Behind the front cross tube of the cart's steel frame we need a mounting place for two things. Datum: the tube's rear face, its underside and the cart's centre line. The tube is 30 mm square.

From below, a 70 mm wide bracket for the floor-tag reader comes up level with the tube's underside, with two M5 screws 40 mm apart, 20 mm behind the face. On top stands a clamp for the motor cables, 92 mm long and 12 mm deep, with two M4 screws 36 mm apart, 58 mm behind the face. Someone working on the cables may tug the clamp with 100 N. There is no room for a spanner above the bracket's screws. 150 a year.

One flat plate serves both units: 70 mm wide like the bracket, and 66 mm long, which leaves 8 mm behind the clamp's screw line. Its edge is welded to the tube's rear face with the undersides level.

I take 6 mm S235 for the threads. M5 gets six turns and M4 eight, so no nuts have to be held from above. Strength is no issue: a 100 N tug 58 mm out gives 5.8 N m at the weld, and over 70 x 6 mm that is 14 MPa.

The outline is laser-cut. The four holes are drilled and tapped in a jig, two of each size. The clamp may overhang the pad by 11 mm at each end, since its screws lie well inside.

CAD program (FreeCAD, mm):

```python
"""Reader pad. About the screws of the reader's bracket; the frame's cable clamp stands on its free end."""

import FreeCAD as App
import Part
from FreeCAD import Vector

TUBE = 30
CASTOR_Y = 430
PAD_T = 6
READER_PAD = (70, 66)
READER_PAD_Y = -395
READER_SCREWS = 40
CLAMP_SCREWS = 36
ANCHOR_Y = -357


def pair(apart, x=0, y=0):
    return [(x - apart / 2, y), (x + apart / 2, y)]


def rounds(points, d, z0, z1):
    """Cylinders square to the XY plane, from z0 to z1."""
    return [Part.makeCylinder(d / 2, z1 - z0, Vector(x, y, z0)) for x, y in points]


pad = Part.makeBox(*READER_PAD, PAD_T, Vector(-READER_PAD[0] / 2, TUBE / 2 - CASTOR_Y - READER_PAD_Y, 0))
pad = pad.cut(rounds(pair(READER_SCREWS), 5, 0, PAD_T))
pad = pad.cut(rounds(pair(CLAMP_SCREWS, 0, ANCHOR_Y - READER_PAD_Y), 4, 0, PAD_T))

result = pad
Part.show(result)
```
